Under a diesel generator the steel base must double as a drip tray: whatever leaks, up to 99 mm deep, may not reach the ground. Design its floor, for 300 bases a year. Inside, the base is 2,454.7 mm long and 994.7 mm wide. The two sides are 2,356 mm long, centred, and have flanges at the bottom that reach 50 mm inward from the outside, with a 3 mm bend radius inside. The end pieces have no such flange and wrap round the corners with a 22.3 mm inside radius. Four cross legs, level with the flanges' tops, support the floor from below. They are the walls of two fork pockets, 193 mm apart in each; the pockets are open at the top, so the floor is their roof, and a truck's forks lift the set by the sides' flanges. Engine, alternator and tank hang on bearers; props under some of these stand on the floor directly over legs, so between the legs only the leak weighs on it, apart from four gussets near the sides that bear on it when the set is lifted. The tank's flat bottom, 660 x 800 mm, hangs level with the floor's top, without a gap. Diesel, oil, coolant and rainwater will lie on it.

Tightness matters most here, so the floor is one sheet without a single hole. At 2,454.7 x 994.7 mm it comes out of a stock sheet of 2,500 x 1,250 mm, and the only seam is the one round its edge. It is cut by laser from S235, like a plain blank, and seal-welded all round.

Along the sides it lies on their flanges, which gives an easy lap weld. There each edge is set back 3 mm over a length of 2,356 mm, because the sheet would otherwise ride up on the bend's radius. At the ends there is no flange to lie on, so the sheet keeps its full width and butts against the end pieces, right round their corners, with the same 22.3 mm radius.

As the heavy units stand on bearers, I keep to 1.52 mm. The floor weighs 2.43 m² x 1.52 mm x 7.85 = 29 kg; in 2.66 mm sheet it would weigh 51 kg.

Over the fork pockets 1.52 mm alone is too weak. Forks that reach the far flange pass 2.7 mm below it, but one that stops short lifts on the sheet with about 2 kN: 2,000 N x 193 mm / 4, on a strip 200 mm wide, gives 1,250 N/mm² against the 235 of S235. So I ask the pockets' designer for a 4.76 mm plate of 193 x 898 mm between the legs of each pocket, right under the floor; in it the same load gives 128 N/mm². It is welded to the legs from above and dressed flush with their tops before the pocket goes under the base, as nobody can weld inside the finished pocket. Seam sealer closes the 1 mm slit between the plate's ends and the flanges, or spray would creep in and rust the floor from below. The plates reach 2.1 mm below the sides' flanges, so every fork then lifts on them instead, again with about 2 kN at each of its ends, and the legs pass that on to the sides. At a plate's end only a strip of 100 mm helps, but a fork 100 mm wide spreads its load: 2,000 N x (193 - 50) mm / 4 gives 189 N/mm² there. Both plates together weigh 13 kg; a floor of 4.76 mm throughout would weigh 62 kg more than this one. Without the plates the set mustn't be lifted by its pockets.

A tank that hangs level with the floor's top touches it, so water stays trapped between them and the paint rubs through. I therefore ask the tank's designer to set its feet 10 mm lower on it, which lifts it 10 mm clear, and to make the battery's rest on its lid 10 mm lower, so that the battery stays at its height. The floor itself stays flat under the tank.

The part in build123d (millimetres):

```python
"""Base floor. The bund's bottom: it laps the sides' flanges, butts on the ends right round their corners, and is seal-welded all round"""

from math import radians, sin, tan
from build123d import *

SKIN = 1.52
SHEET = 1.9
BASE_T = 2.66
RAIL_T = 3.42
PLATE = 4.76
THICK = 6.35
BEND_R = {SKIN: 1.5, SHEET: 2, BASE_T: 3, RAIL_T: 4, PLATE: 5, THICK: 8}
SET_L = 2460
SET_W = 1000
CORNER_R = 25
BASE_RETURN = 52
BASE_INSIDE = SET_W / 2 - BASE_T


def pair(size, middle=0):
    return middle - size, middle + size


CUT = Mode.SUBTRACT


def run_of(points, radii, closed):
    """Lines from point to point, with an arc of the given radius at each corner."""
    stops = []
    for k, (corner, r) in enumerate(zip(points, radii)):
        if not r:
            stops.append([corner])
            continue
        back, ahead = (points[k - 1] - corner).normalized(), (points[(k + 1) % len(points)] - corner).normalized()
        half = radians(back.get_angle(ahead)) / 2
        stops.append([corner + back * (r / tan(half)), corner + (back + ahead).normalized() * (r / sin(half) - r), corner + ahead * (r / tan(half))])
    edges = []
    for here, there in zip(stops, stops[1:] + stops[:1] * closed):
        if len(here) == 3:
            edges.append(Edge.make_three_point_arc(*here))
        if (there[0] - here[-1]).length > 1e-4:
            edges.append(Edge.make_line(here[-1], there[0]))
    return Wire(edges)


def outline(points, plane=Plane.XY):
    """A closed sketch; a third number rounds that corner."""
    if sum(a[0] * b[1] - a[1] * b[0] for a, b in zip(points, [*points[1:], points[0]])) < 0:
        points = points[::-1]
    return plane * Face(run_of([Vector(p[0], p[1]) for p in points], [p[2] if len(p) > 2 else 0 for p in points], True))


def oblong(u0, u1, v0, v1, r=0, plane=Plane.XY):
    return outline([(u0, v0, r), (u1, v0, r), (u1, v1, r), (u0, v1, r)], plane)


def centred(w, h, r=0, plane=Plane.XY, at=(0, 0)):
    return oblong(*pair(w / 2, at[0]), *pair(h / 2, at[1]), r, plane)


length, width, r = SET_L - 2 * BASE_T, 2 * BASE_INSIDE, CORNER_R - BASE_T
with BuildPart() as p:
    extrude(centred(length, width, r), SKIN)
    extrude([centred(SET_L - 2 * BASE_RETURN, 2 * BEND_R[BASE_T], at=(0, y)) for y in pair(BASE_INSIDE)], SKIN, mode=CUT)

result = p.part
```
